Three hollow arms meet a round hub in the upper frame of a moving platform at sea. Where each arm's sloping roof ends, a level plate must carry its force on to the hub. Please detail that plate; we use 18 a year.

Datum is the hub's axis, x along the arm. The hub is a rolled shell, 1880 mm outside. The roof's upper edge lies at x = 1110 and is 1236 mm wide. The roof falls outward at 27.7°, and a window that starts 110 mm from this edge leaves only a strip of it, about 150 mm wide, along each web. On both sides similar level plates continue round the hub, and meet this one on lines that run out from the axis. The arm's two side webs stand under it, outer faces 603 mm from the middle at x = 1110.

The legs at the arm's end bend it with 398 kN m at x = 1110, taken about the floor, which is 868 mm lower. Salt spray, welded and painted.

Bending puts 398 kN m / 0.868 m = 459 kN into this plate. It comes in by the roof's two strips. Across 2 x 150 mm of 10 mm S355 that is 153 MPa, so 10 mm is enough for the force along the plate.

It is not enough for the turn at the seam. The roof comes in at 27.7°, which lifts the seam with 459 kN x tan 27.7° = 241 kN, or 121 kN at each strip. Of each strip 125 mm lies inside its web, so 100 kN bends the plates there over 63 mm, with 6.3 kN m. A 300 mm length of this plate yields at 1.8 kN m, and as much of the 12 mm roof at 2.6 kN m. Together that is 4.4 kN m, too little, so a rib 15 mm thick and 120 mm deep runs under the seam from web to web. The rib takes the 6.3 kN m at 175 MPa.

The rib is S355 too, and flush with the plate's outer edge, so that the roof's seam lies right on it. It is bevelled and welded to the plate right through, on the bench. Its ends follow the webs' taper with a gap of 2 mm, and are welded to them before the roof goes on. Under one arm in three, another rib runs out from the hub to this seam. Its designer is asked to end it 17 mm sooner, behind this one.

The plate's shape is a sector with the hub cut out. The outer edge is straight, for the roof's weld. The two side edges are radial, 29.1° either way, and give 330 mm of butt seam to each neighbour, so part of the force can run round the hub and not only into the shell. At its narrowest, in the middle, the plate is 170 mm deep.

The inner arc has a radius of 940.1 mm. That 0.1 mm over the shell only keeps the two apart on the drawing. A rolled shell of this size is out of round by more, so the arc is ground to the shell where it binds, before welding. The outer corners stand 15 mm outside the webs, which leaves a ledge for a fillet weld.

CAD program (CadQuery, mm):

```python
"""Arm crown."""

from math import atan2, cos, degrees, hypot, radians, sin, tan
import cadquery as cq


def sind(angle):
    return sin(radians(angle))


def cosd(angle):
    return cos(radians(angle))


def tand(angle):
    return tan(radians(angle))


def polar(radius, angle):
    return radius * cosd(angle), radius * sind(angle)


EDGE_BREAK = 0.3  # on the cut edges that hands and paint meet
SKIN_T = 10
LEDGE = 15
FIT_UP = 0.1  # gap between a rolled shell and the plates that are welded to it
HUB_R = 940
ROOT_R = 1110
KNEE_R = 2290
TIP_HALF = 395
ARM_TAPER = 10
ROOT_HALF = TIP_HALF + LEDGE + (KNEE_R - ROOT_R) * tand(ARM_TAPER)
RIB_T, RIB_H, RIB_GAP = 15, 120, 2  # the rib under the roof's seam, and its gap to each web, which the weld closes
RIB_HALF = ROOT_HALF - LEDGE - SKIN_T / cosd(ARM_TAPER) - RIB_GAP  # the webs are as thick as this plate


def both_sides(half):
    """The points of one half, and their mirror image across x."""
    return half + [(x, -y) for x, y in reversed(half)]


ROOT_ANGLE = degrees(atan2(ROOT_HALF, ROOT_R))


def hub_sector(half_angle, bore_r):
    """The part of the hub's six-sided flange between two of its corners."""
    corner_r = hypot(ROOT_R, ROOT_HALF)
    return (
        cq.Workplane("XY")
        .moveTo(*polar(bore_r, -half_angle))
        .lineTo(*polar(corner_r, -half_angle))
        .lineTo(*polar(corner_r, half_angle))
        .lineTo(*polar(bore_r, half_angle))
        .threePointArc((bore_r, 0), polar(bore_r, -half_angle))
        .close()
    )


half_angle = ROOT_ANGLE

plate = (
    hub_sector(half_angle, HUB_R + FIT_UP)
    .extrude(SKIN_T)
    .faces("<Z or >Z")
    .edges()
    .chamfer(EDGE_BREAK)
)

rib = (
    cq.Workplane("XY")
    .polyline(both_sides([(ROOT_R - RIB_T, RIB_HALF + RIB_T * tand(ARM_TAPER)), (ROOT_R, RIB_HALF)]))
    .close()
    .extrude(-RIB_H)
    .faces("<Z")
    .edges()
    .chamfer(EDGE_BREAK)
)

result = plate.union(rib)  # welded on
```
